Pressing a breaker's release pedal pulls this bar 60 mm down. On the way it must free the trip latch, then the close latch. If the breaker is closed, the bar must stop within 5 mm, before it touches either latch.

Datum: the main shaft's axis; y to the rear, z up, in mm, pedal up.
- Main shaft boss: radius 30.
- Blocking lever, 8 thick, with a round end of radius 10: centred at y -20.3, z 81.5 when closed; y 36.8, z 75.5 when open.
- Latch rods, 8 in diameter, lying across: trip at y 37.4, z 156.5; close at y 37.4, z 301.8. Each must be pushed at least 16 to the rear and held there.
- Guide studs, 12 in diameter: y -26, z 284 and 373, with 5.4 between their guiding faces.
- Pedal linkage: two M6 bolts at y -44, z -270 and -240.
- Auxiliary switch, in front of the bar's upper end and in its plane: its case reaches back to y -41, from z 381 to 433.

A blocked pedal pulls with 500 N at y 56. 150 a year.

Everything the bar does lies in one plane, so its outline can do all the work. It is laser cut from 5 mm S235 and zinc plated; 5 mm slides in the 5.4 mm guides.

Two slots, 12.3 mm wide, run on the studs and end the travel at 60 mm. The shoulder stands at z 95.5, 4 mm above the closed breaker's lever. The trip ramp begins only after 5.5 mm, so a blocked bar never reaches it.

Each ramp pushes its rod 16.9 mm to the rear. The trip rod is fully over after about 34 mm and stays there; the close rod's ramp begins at about 30 mm and ends at about 59 mm. Below the trip ramp the edge slopes away to clear the open lever.

The 20 mm leg passes 4 mm in front of the shaft's boss. The blocked pull acts 100 mm off its middle: 50 N m on 333 mm³ is 150 MPa, plus 5 MPa of tension, which S235 bears.

CAD program (build123d, mm):

```python
"""Interlock bar. Going down, its ramps free the trip latch and then the close latch; its shoulder meets the blocking lever of a closed breaker.
Drawn in the breaker's coordinates, where the main shaft's axis (JACK) lies at y -80, z 845."""

from math import acos, atan2, cos, degrees, dist, radians, sin
from build123d import *

def polar(centre, radius, angle):
    return (centre[0] + radius * cos(radians(angle)), centre[1] + radius * sin(radians(angle)))


def heading(a, b):
    return degrees(atan2(b[1] - a[1], b[0] - a[0]))


def about(middle, width):
    return (middle - width / 2, middle + width / 2)


O = (0, 0)
CLEAR = {3: 3.4, 4: 4.5, 5: 5.5, 6: 6.6, 8: 9, 10: 11, 12: 13.5, 16: 17.5}
PEDAL_TRAVEL = 60
BAR_X, BAR_LEG_Y, BAR_STUDS, BRIDGE_Z = (256, 261), -124, ((-106, 1129), (-106, 1218)), (575, 605)
JACK = (-80, 845)
BLOCK_ARM = 84
BUTTON_TRAVEL = 18
BUTTON_TIP = -47.5
CUT = Mode.SUBTRACT
WAYS = {"X": (1, 0, 0), "Y": (0, 1, 0), "Z": (0, 0, 1)}


def across(axis, start):
    return {"X": Plane.YZ.offset(start), "Y": Plane.XZ.offset(-start), "Z": Plane.XY.offset(start)}[axis]


def outline(points):
    """A face through corners (u, v) or (u, v, radius)."""
    if sum(a[0] * b[1] - b[0] * a[1] for a, b in zip(points, [*points[1:], points[0]])) < 0:
        points = points[::-1]
    with BuildSketch(mode=Mode.PRIVATE) as sketch:
        Polygon(*[p[:2] for p in points], align=None)
        for radius in sorted({p[2] for p in points if len(p) > 2}):
            fillet([v for v in sketch.vertices() if any(p[2:] == (radius,) and dist(p[:2], (v.X, v.Y)) < 1e-4 for p in points)], radius)
    return sketch.sketch


def plate(axis, span, shape, mode=Mode.ADD):
    """An outline or a sketch, extruded along the axis over span."""
    face = outline(shape) if isinstance(shape, list) else shape
    extrude(across(axis, min(span)) * face, abs(span[1] - span[0]), dir=WAYS[axis], mode=mode)


def rounds(axis, span, d, *centres, mode=Mode.ADD):
    with BuildSketch(mode=Mode.PRIVATE) as sketch:
        with Locations(*(centres or [O])):
            Circle(d / 2)
    plate(axis, span, sketch.sketch, mode)


def holes(axis, span, d, *centres):
    rounds(axis, span, d, *centres, mode=CUT)


def link(a, radius_a, b, radius_b):
    """Two round ends and the tangents between them."""
    way, lean = heading(a, b), degrees(acos((radius_a - radius_b) / dist(a, b)))
    with BuildSketch(mode=Mode.PRIVATE) as sketch:
        with BuildLine():
            back = ThreePointArc(*[polar(a, radius_a, way + turn) for turn in (lean, 180, -lean)])
            nose = ThreePointArc(*[polar(b, radius_b, way + turn) for turn in (-lean, 0, lean)])
            Line(back @ 1, nose @ 0)
            Line(nose @ 1, back @ 0)
        make_face()
    return sketch.sketch


def slot(axis, span, width, a, b):
    plate(axis, span, link(a, width / 2, b, width / 2), CUT)


front, back = about(BAR_LEG_Y, 20)
low, high, foot, shoulder = BUTTON_TIP, BUTTON_TIP + BUTTON_TRAVEL - 0.2, BRIDGE_Z[0] - 15, JACK[1] + BLOCK_ARM + 11.5
with BuildPart() as piece:
    plate("X", BAR_X, [(front, foot), (back, foot), (back, shoulder, 3), (-85, shoulder), (-85, 962), (low, 994), (low, 1007), (high, 1033, 8), (high, 1068), (low, 1078),
                       (low, 1177), (high, 1203, 8), (high, 1214), (-93, 1232), (-93, 1292, 4), (-119, 1292, 4), (-119, 1050), (front, 1000)])
    for y, z in BAR_STUDS:
        slot("X", BAR_X, 12.3, (y, z + 0.15), (y, z + PEDAL_TRAVEL - 0.15))
    holes("X", BAR_X, CLEAR[6], *[(BAR_LEG_Y, z) for z in BRIDGE_Z])

result = piece.part
```
